- Outer half of a toy cat's left front paw and shin. It carries a free roller and joins rigidly to the thigh.
- Datum: floor y = 0, shoulder axis x = 0 (x runs back), seam with the inner half z = 0 (z runs outward).
- Roller: 24 mm across, 8 mm wide at its hub, centred at (−15.5, 12) on the seam. It turns on a 2 × 16 mm steel pin and touches the floor; the paw must not.
- Thigh tongue: 13 mm wide, comes down from above, outer face at z 3. At (7, 48.5) it has a 2.9 mm screw hole in a socket 6.15 mm across and 1.2 mm deep, with a 0.3 mm chamfer at its mouth.
- The thigh's lower edge runs 0.3 mm above a chevron through (−2, 60), (8.5, 55) and (19, 61.5).
- Red disc, 28 mm across with a central screw boss, at (−8.7, 18.4), back face at z 15.
- The inner half brings screws at (−32.8, 11.5), where it meets this half's boss at z 0, and (17, 54.2), where it meets it at z −3. Its lip stands 1.2 mm past the seam, 1.05 mm under the skin.
- Loads: 1.4 N from the floor, 70 N pull.
- 100,000 a year.

The roller and the thigh's tongue go in from the open side, so this half serves as the assembly tray. It is injection moulded in ABS with 2 mm walls, and all bosses point toward the seam for a straight pull.

The knee carries the 70 N. A 6 mm boss enters the tongue's socket and takes the load sideways, while its screw only clamps. The socket's chamfer leaves 0.9 mm of its depth to bear on the boss. That is 70 / (6 × 0.9) = 13 MPa, which ABS bears. A 1.2 mm rib ties the boss to the shell and backs the tongue.

A boss with a 2.05 mm hole holds one end of the roller's pin and stands 0.2 mm clear of the roller's hub. The sole is 2.1 mm above the floor at the seam and rises outward, so only the roller touches.

The disc sits in a recess with a 1.8 mm floor and is screwed from inside, where no child can reach the screw.

The part in CadQuery (millimetres):

```python
"""Left front outer paw."""

import math
import cadquery as cq

WALL = 2.0
RIB = 1.2
DRAFT, PIN_DRAFT = 1.0, 0.6
PLAY = 0.15
LIP_H, REBATE_SET = 1.2, 0.95  # stepped seam: height, and how far the rebate lies under the skin
FAR = 150  # a tool that reaches through everything
FRONT_PAW_ROWS = [
    (0.5, -18, 0, 8, 2.2, 2.2, -9, 0, 0.6),
    (3, -27, 7, 14, 2.4, 2.3, -10, -0.02, 1.5),
    (7, -38.5, 12, 18, 2.4, 2.4, -11, -0.06, 2.4),
    (18, -39, 14.5, 19, 2.4, 2.5, -11.5, -0.03, 1.4),
    (29, -34.5, 15, 18, 2.4, 2.5, -10.5, -0.02, 0.8),
    (37, -27, 15, 16, 2.4, 2.5, -7, -0.02, 0),
    (43, -17.5, 16.5, 13.5, 2.5, 2.6, -1.5, -0.02, 0),
    (48, -9, 19.5, 11.5, 2.7, 2.7, 4, -0.02, 0),
    (55, -6.5, 22.5, 11, 2.8, 2.8, 7, 0, 0),
    (67, -4.5, 26.5, 10.5, 2.8, 2.8, 10, 0, 0),
]
TOE_TURNS = [0, 15, 30, 45, 60, 75, 90, 104, 116, 125, 131, 135, 139, 145, 154, 166]  # where a section is sampled, in degrees from its back
TOE_CREASE = 135
SHELL_SCREW = {"pilot": 2.1, "boss": 5.2}
SMALL_SCREW = {"clear": 2.5}
PAW_OUT = 6.5
KNEE_BEVEL = 6
TENON_W = 13
TENON_H = 9.5
KNEE_BOSS_D, KNEE_SOCKET = 6, 1.2  # the tongue sits on a ribbed boss and is screwed to it
DISC_D = 28
DISC_SEAT = 15
DISC_FLOOR = 1.8
SOLE, SOLE_DRAFT = 2.1, 1.5  # how far the paws clear the floor
HEEL_AT, HEEL_R, HEEL_HALF = (10, 18), 14, 8
TOE_NOTCH, TOE_NOTCH_Z = [(-29, 9), (-41, 2), (-21, -2)], 6.2  # under the crease between the front toes
ROLLER_D = 24
ROLLER_W = 7
ROLLER_X = -15.5
ROLLER_PIN = (2, 16)
DISC_AT = (-8.7, 18.4)
KNEE = [(-40, 62), (-2, 60), (8.5, 55), (19, 61.5), (45, 62.5)]
PEG = (7, 48.5)
PAW_SCREWS = [(-32.8, 11.5, 0), (17, 54.2, -3)]
PAW_PLANE = cq.Plane(origin=(0, 0, 0), xDir=(0, 0, 1), normal=(0, 1, 0))


def slope(degrees):
    return math.tan(math.radians(degrees))


def eased(rows, count):
    """Rows at even steps, on curves that pass through the given ones and never overshoot them."""
    steps = [math.hypot(b[0] - a[0], max(abs(v - u) for u, v in zip(a[1:4], b[1:4]))) for a, b in zip(rows, rows[1:])]
    rates = [[(v - u) / h for u, v in zip(a, b)] for a, b, h in zip(rows, rows[1:], steps)]
    slopes = [rates[0], *([2 * p * q / (p + q) if p * q > 0 else 0 for p, q in zip(a, b)] for a, b in zip(rates, rates[1:])), rates[-1]]
    runs, out = [sum(steps[:k]) for k in range(len(steps) + 1)], []
    for i in range(count):
        s = i * runs[-1] / (count - 1)
        k = min(sum(run < s for run in runs[1:]), len(steps) - 1)
        t, h = (s - runs[k]) / steps[k], steps[k]
        out.append([(1 + 2 * t) * (1 - t) ** 2 * a + t * (1 - t) ** 2 * h * p + t * t * (3 - 2 * t) * b + t * t * (t - 1) * h * q for a, b, p, q in zip(rows[k], rows[k + 1], slopes[k], slopes[k + 1])])
    return out


def spot(row, turn):
    """The point of a section that lies so many degrees round from its back."""
    height, front, back, half, full_front, full_back, widest, tilt, crease = row
    c, s = math.cos(math.radians(turn)), math.sin(math.radians(turn))
    n = (full_front + full_back) / 2 + (full_back - full_front) / 2 * math.tanh(3 * c)
    r = (abs(c) ** n + abs(s) ** n) ** (-1 / n) * (1 - crease / half * math.exp(-abs(math.degrees(math.acos(c)) - TOE_CREASE) / 9))
    middle = (front + back) / 2
    y = middle + (back - front) / 2 * r * c + (widest - middle) * (1 - (r * c) ** 2)
    return cq.Vector(half * r * s, y, height + tilt * (y - widest))


def ring_through(points, turns, creased):
    """One section: a closed curve, or two that meet in the creases between the toes."""
    if not creased:
        return cq.Wire.assembleEdges([cq.Edge.makeSpline(points, periodic=True, parameters=[*turns, turns[0] + 360])])
    a, b = turns.index(360 + TOE_CREASE), turns.index(720 - TOE_CREASE)
    toe = cq.Edge.makeSpline(points[a:b + 1], parameters=turns[a:b + 1])
    rest = cq.Edge.makeSpline(points[b:] + points[:a + 1], parameters=[*(turn - 360 for turn in turns[b:]), *turns[:a + 1]])
    return cq.Wire.assembleEdges([toe, rest])


def lofted(rows, under=0.0, count=24):
    """A smooth solid through the rows, or the one that lies so far under its skin."""
    turns = [*TOE_TURNS, 180, *(360 - turn for turn in TOE_TURNS[:0:-1])]
    turns = [*turns[-2:], *(360 + turn for turn in turns[:-2])]
    rows, sections = eased(rows, count), []
    for k, row in enumerate(rows):
        below, above = rows[max(k - 1, 0)], rows[min(k + 1, count - 1)]
        points = []
        for turn in turns:
            normal = (spot(above, turn) - spot(below, turn)).cross(spot(row, turn + 6) - spot(row, turn - 6)).normalized()
            points.append(spot(row, turn) - normal * under)
        if k in (0, count - 1):
            cap = sum(p.z - row[7] * p.y for p in points) / len(points)
            points = [cq.Vector(p.x, p.y, cap + row[7] * p.y) for p in points]
        sections.append(ring_through([PAW_PLANE.toWorldCoords(p) for p in points], turns, not under))
    return cq.Workplane(obj=cq.Solid.makeLoft(sections))


def post(at, d, tip, root, draft=PIN_DRAFT):
    """A round boss or core pin: d across at its tip, and thicker toward its root."""
    height, way = abs(root - tip), math.copysign(1, root - tip)
    cone = cq.Solid.makeCone(d / 2, d / 2 + height * slope(draft), height, cq.Vector(at[0], at[1], tip), cq.Vector(0, 0, way))
    return cq.Workplane(obj=cone)


def pin(at, d, z0, z1):
    return cq.Workplane(origin=(at[0], at[1], z0)).circle(d / 2).extrude(z1 - z0)


def block(xs, ys, tip, root, draft=PIN_DRAFT):
    """A rib, pad or pocket: these sizes at its tip, and larger toward its root."""
    (x0, x1), (y0, y1), g = xs, ys, abs(root - tip) * slope(draft)
    return (
        cq.Workplane(origin=((x0 + x1) / 2, (y0 + y1) / 2, tip))
        .rect(x1 - x0, y1 - y0)
        .workplane(offset=root - tip)
        .rect(x1 - x0 + 2 * g, y1 - y0 + 2 * g)
        .loft()
    )


def about(middle, size):
    return (middle - size / 2, middle + size / 2)


def pilot(at, screw, mouth, floor):
    """The cored hole in which a tapping screw forms its thread."""
    return post(at, screw["pilot"] + 0.1 - 2 * abs(floor - mouth) * slope(PIN_DRAFT), floor, mouth)


def boss(at, tip, root, screw=SHELL_SCREW):
    """A screw boss, cored down to the wall."""
    return post(at, screw["boss"], tip, root).cut(pilot(at, screw, tip, root))


def beyond(past=0.0):
    """All that lies on the far side of a flat seam, and so far past it."""
    return cq.Workplane(origin=(0, 0, -past - FAR)).box(2 * FAR, 2 * FAR, FAR, centered=(True, True, False))


def outline(points, grown=0.0):
    """A polygon with sharp corners, grown by so much all round."""
    wire = cq.Wire.makePolygon([cq.Vector(x, y, 0) for x, y in points], close=True)
    return wire.offset2D(grown, "intersection")[0] if grown else wire


def past_knee(reach):
    """What lies above the knee's chevron and reaches so far over it. Its face falls away from the seam by the bevel."""
    face = cq.Face.makeFromWires(outline([*KNEE, (KNEE[-1][0], FAR), (KNEE[0][0], FAR)], reach))
    left, right = (cq.Solid.extrudeLinear(face, cq.Vector(0, -30 * slope(KNEE_BEVEL), z)) for z in (30, -30))
    return cq.Workplane(obj=left).union(cq.Workplane(obj=right))


def toe_notch(under):
    z = TOE_NOTCH_Z - under
    low = outline(TOE_NOTCH, under).moved(cq.Location(cq.Vector(0, 0, z)))
    high = outline(TOE_NOTCH, under + 15 * slope(3)).moved(cq.Location(cq.Vector(0, 0, z + 15)))
    return cq.Workplane(obj=cq.Solid.makeLoft([low, high], True))


def paw_skin(under):
    sole, edge = SOLE + under, SOLE + under + 30 * slope(SOLE_DRAFT)
    floor = (
        cq.Workplane("YZ")
        .polyline([(sole, 0), (edge, 30), (-5, 30), (-5, -30), (edge, -30)])
        .close()
        .extrude(FAR, both=True)
    )
    scoop = toe_notch(under)
    # the bulge of the heel
    r, half, round_r = HEEL_R - under, HEEL_HALF - under, HEEL_HALF - 1 - under
    heel = (
        cq.Workplane("XZ", origin=(*HEEL_AT, 0))
        .moveTo(0, -half)
        .lineTo(r - round_r, -half)
        .tangentArcPoint((round_r, round_r))
        .lineTo(r, half - round_r)
        .tangentArcPoint((-round_r, round_r))
        .lineTo(0, half)
        .close()
        .revolve(360, (0, 0), (0, 1))
    )
    return (
        lofted(FRONT_PAW_ROWS, under, 32)
        .cut(past_knee(under))
        .cut(floor)
        .cut(scoop)
        .cut(scoop.mirror("XY"))
        .union(heel)
    )


def half_shell(inside):
    """The half of the hollow paw with the rebate in its seam, with its bosses and ribs."""
    rebate = paw_skin(REBATE_SET).intersect(beyond(-LIP_H - PLAY))
    air = beyond().union(rebate).union(paw_skin(WALL)).cut(inside)
    return paw_skin(0).cut(air)


def paw_notches():
    """The openings of the paw half for the knee tongue and the wheel."""
    tongue = block(
        about(PEG[0], TENON_W + 0.1),
        (PEG[1] + KNEE_BOSS_D / 2 + PLAY, PEG[1] + 16),
        TENON_H - PAW_OUT + 0.1,
        -2,
    )
    roller = block(about(ROLLER_X, ROLLER_D - 2), (-5, ROLLER_D / 2 + 1), ROLLER_W / 2 + 0.7, -2)
    return [tongue, roller]


def paw_mount():
    """What carries the roller's pin."""
    at = (ROLLER_X, ROLLER_D / 2)
    return post(at, 4.3, ROLLER_W / 2 + 0.7, 20).cut(pin(at, ROLLER_PIN[0] + 0.05, 0, ROLLER_PIN[1] / 2 + 0.2))


def disc_seat():
    return post(DISC_AT, DISC_D + 2 * PLAY, DISC_SEAT, 25, DRAFT).union(
        pin(DISC_AT, SMALL_SCREW["clear"], DISC_SEAT - DISC_FLOOR - 0.5, DISC_SEAT)
    )


def outer_paw():
    seat = TENON_H - KNEE_SOCKET - PAW_OUT
    inside = (
        post(PEG, KNEE_BOSS_D, seat, 20)
        .union(block((-20, 50), about(PEG[1], RIB), TENON_H - PAW_OUT + 0.1, 20))
        .cut(pilot(PEG, SHELL_SCREW, seat, 20))
    )
    for at in PAW_SCREWS:
        inside = inside.union(boss(at, at[2], 20))
    inside = inside.union(post(DISC_AT, DISC_D + 3.6, DISC_SEAT - DISC_FLOOR, 25, 3)).union(paw_mount())

    shell = half_shell(inside)
    for opening in [*paw_notches(), disc_seat()]:
        shell = shell.cut(opening)
    return shell


result = outer_paw()
```
